The fixed foot of a robot arm holds its yaw drive, a computer and a fuse board. We need the cover that closes it at the front and on both sides.

- Floor plate: 10 mm thick, its edge a half circle of 138.5 mm radius that runs on into two straight sides, 277 mm apart.
- Top plate: its underside is 140 mm above the floor plate's underside; same shape, 140 mm radius.
- Mounting plate: lies against the floor plate's underside and reaches out under the cover's edge, so the cover stands on it.
- Connector plate: closes the back, with its inner face 209 mm behind the centre of the half circle. Each of its side edges holds two M3 screws as keepers for latches, 22 and 120 mm above the floor plate's underside and 5 mm behind the inner face. Its five plugs stay connected while the cover is off.
- A 236 mm pulley turns inside, about the same centre. Three 12 mm posts between the floor and top plates stand round it, on a 130 mm radius.
- Comes off forwards without tools, for tensioning ropes.
- Carries no load; visible, dry, indoors. 12 a year.

One strip does the whole job: 1.5 mm 5052 sheet, 139 mm high and about 855 mm long when flat, rolled to a half round with two straight ends. The alloy takes the rolling without cracking, and a dozen a year need no form tool. It wraps the floor plate's edge and ends flush with the 140 mm radius of the plate above.

The back stays open, so the cover slides off forwards past the connector plate and no plug has to be pulled. The gap that it slides out of is 140 mm high. A strip of the full 140 mm would have no play for paint or tolerance and could jam, so this one is 1 mm lower. Inside, it clears the pulley by 138.5 − 118 = 20.5 mm, and the posts by 138.5 − 136 = 2.5 mm.

Four draw latches, two on each side at heights of 22 and 120 mm, pull it against the connector plate. Each has two 3.4 mm holes, cut with the outline. The lower latches sit high enough for their nuts to clear the 10 mm floor plate. The outside is painted white.

The latches also open while the yaw drive is live, and its ropes can then draw a finger on to the pulley. So the cover carries the magnet of a coded safety switch, 36 mm high, 26 mm wide and 13 mm deep. It sits inside the front, 20° from the middle on the fuse board's side, where no post is in its way as the cover slides off. Two 4.5 mm holes, 25 and 47 mm up, take its M4 screws, whose heads lie inside.

The switch itself is asked of the floor plate's designer: the same size as the magnet, on a bracket 3 mm behind it. Both end 54 mm up, and the pulley starts at 62 mm. The fuse board's designer is asked to wire the switch into the arm's stop loop, so that the yaw motor stops as soon as the cover comes off. That loop cuts the arm's other motors too, and the arm then sinks on to its stops, so it should be lowered first. The arm must not be used until the switch is in and wired.

The part in CadQuery (millimetres):

```python
"""Base cover."""

import cadquery as cq

BASE_R, BASE_REAR, BASE_H, BASE_T, COVER_T = 140, 219, 150, 10, 1.5
COVER_PLAY = 1  # under the top plate, for paint and tolerance
LATCHES = [(BASE_REAR - BASE_T / 2, z) for z in (22, 120)]  # x and z, on both sides
LATCH_BOLTS = [-64, -22]
MAGNET_BOLTS = [(0, z) for z in (25, 47)]  # for the magnet of the switch that stops the yaw motor
CLEARANCES = {2: 2.4, 2.5: 2.9, 3: 3.4, 4: 4.5, 5: 5.5, 6: 6.6, 8: 9, 10: 11}

rear = BASE_REAR - BASE_T
inner_r = BASE_R - COVER_T

cover = (
    cq.Workplane("XY")
    .moveTo(rear, -BASE_R)
    .lineTo(0, -BASE_R)
    .threePointArc((-BASE_R, 0), (0, BASE_R))
    .lineTo(rear, BASE_R)
    .lineTo(rear, inner_r)
    .lineTo(0, inner_r)
    .threePointArc((-inner_r, 0), (0, -inner_r))
    .lineTo(rear, -inner_r)
    .close()
    .extrude(BASE_H - BASE_T - COVER_PLAY)
)

latch_holes = (
    cq.Workplane("XZ")
    .pushPoints([(x + bolt, z) for x, z in LATCHES for bolt in LATCH_BOLTS])
    .circle(CLEARANCES[3] / 2)
    .extrude(BASE_R + 1, both=True)
)

magnet_holes = (
    cq.Workplane("YZ", origin=(-BASE_R, 0, 0))
    .pushPoints(MAGNET_BOLTS)
    .circle(CLEARANCES[4] / 2)
    .extrude(2 * COVER_T)  # deeper, since the wall is round here
    .rotate((0, 0, 0), (0, 0, 1), -20)
)

result = cover.cut(latch_holes).cut(magnet_holes)
```
